- A short piece of strip track at the inlet and at the outlet of a vacuum chamber, outside its lid.
- Datum: its middle, on the chamber's base; x along the strip's travel, y across.
- Strips are 130 wide and 1 thick; they slide with their underside at z 30. Feed arms pass at z 38.
- Two pawls on these arms, 12 wide at y ±40.5, reach down to z 25.
- Base: M4 threads at x −6, y ±92; 4 mm dowels standing 8 high at x 8, y ±92.
- Inlet: two 4 mm dowels at y ±75, z 22 enter the side at negative x by 6, and align the next track.
- Outlet: a sensor in the base looks up at x 0, y 0.
- Room: x −22 to 20 at the outlet, −24 to 22 at the inlet; y from −113.
- Steps in the track must not catch a strip.
- 80 a year.

Inlet and outlet ask for different extras, but these don't disturb each other. One rail with both dowel holes and sensor hole serves at either end, so there is one program and one spare.

It is milled from 6061, 40 × 222 × 34. The lane is 130.5 wide between lips 4 high, which stay 4 under the feed arms. At both ends the lips flare by 1.5 over 8 mm and the floor's edge is broken by 1, so a strip that arrives slightly aside or low is led in.

The pawls run in grooves 18 wide, with 3 mm free on each side, and 12 deep.

Two dowels in reamed 4.05 holes set its place; the M4 screws only hold it down. Their heads are sunk 21, so 13 mm is clamped. The sensor's beam passes a 9 mm hole up to the lane's floor.

The model, in OpenSCAD:

```openscad
// Auxiliary rail.

$fn = 96;
eps = 0.01;

M4_CLEARANCE = 4.5;
M8_CLEARANCE = 9;
M4_CAP_HEAD = 7;
// a pressed part's hole is reamed or bored so much under its size, a slipped one's so much over
PRESS = 0.02;
SLIP = 0.05;
DOWEL_D = 4;
DOWEL_L = 16;
TRACK_Z = 848;
STRIP_W = 130;
BASE_Z = 818;
TRACK = TRACK_Z - BASE_Z;
LIP_H = 4;
LANE_HALF = STRIP_W / 2 + 0.25;
GROOVE_Y = 40.5;
GROOVE_W = 18;
AUX_GROOVE_H = 12;
RAIL_SUNK = 21;
AUX_W = 40;
AUX_HALF = 111;
AUX_SCREWS = [[-6, -92], [-6, 92]];
AUX_DOWELS = [[8, -92], [8, 92]];
TRACK_H = 16;
TRACK_SCREW_Y = 75;

module body() {
    linear_extrude(TRACK + LIP_H)
        offset(r = 2) offset(delta = -2)
            square([AUX_W, 2 * AUX_HALF], center = true);
}

module counterbore(d, head_d, top, sunk) {
    translate([0, 0, -eps]) cylinder(d = d, h = top + 2 * eps);
    translate([0, 0, top - sunk]) cylinder(d = head_d, h = sunk + eps);
}

// Flares the lips and breaks the floor's edge where the lane ends at x.
module lead_in(x) {
    translate([0, 0, TRACK])
        linear_extrude(LIP_H + eps)
            polygon([
                [x - 8, -LANE_HALF],
                [x, -LANE_HALF - 1.5],
                [x + eps, -LANE_HALF - 1.5],
                [x + eps, LANE_HALF + 1.5],
                [x, LANE_HALF + 1.5],
                [x - 8, LANE_HALF]
            ]);
    rotate([90, 0, 0])
        linear_extrude(2 * LANE_HALF, center = true)
            polygon([
                [x - 1, TRACK],
                [x, TRACK - 1],
                [x + eps, TRACK - 1],
                [x + eps, TRACK + eps],
                [x - 1, TRACK + eps]
            ]);
}

// The strip's lane between two lips, with a lead-in at each end, and the grooves for the pawls.
module track_cut(half, groove_depth) {
    translate([-half - eps, -LANE_HALF, TRACK])
        cube([2 * (half + eps), 2 * LANE_HALF, LIP_H + eps]);
    for (angle = [0, 180])
        rotate([0, 0, angle]) lead_in(half);
    for (y = [-GROOVE_Y, GROOVE_Y])
        translate([-half - eps, y - GROOVE_W / 2, TRACK - groove_depth])
            cube([2 * (half + eps), GROOVE_W, groove_depth + eps]);
}

difference() {
    body();
    track_cut(AUX_W / 2, AUX_GROOVE_H);

    for (p = AUX_SCREWS)
        translate(p) counterbore(M4_CLEARANCE, M4_CAP_HEAD + 1, TRACK + LIP_H, RAIL_SUNK);

    for (p = AUX_DOWELS)
        translate([p[0], p[1], -eps])
            cylinder(d = DOWEL_D + SLIP, h = DOWEL_L / 2 + 2 + eps);

    // for the strip sensor's beam
    translate([0, 0, -eps]) cylinder(d = M8_CLEARANCE, h = TRACK + 2 * eps);

    // for the infeed rails' dowels
    for (y = [-TRACK_SCREW_Y, TRACK_SCREW_Y])
        translate([-AUX_W / 2 - eps, y, TRACK - TRACK_H / 2])
            rotate([0, 90, 0])
                cylinder(d = DOWEL_D - PRESS, h = DOWEL_L / 2 + eps);
}
```
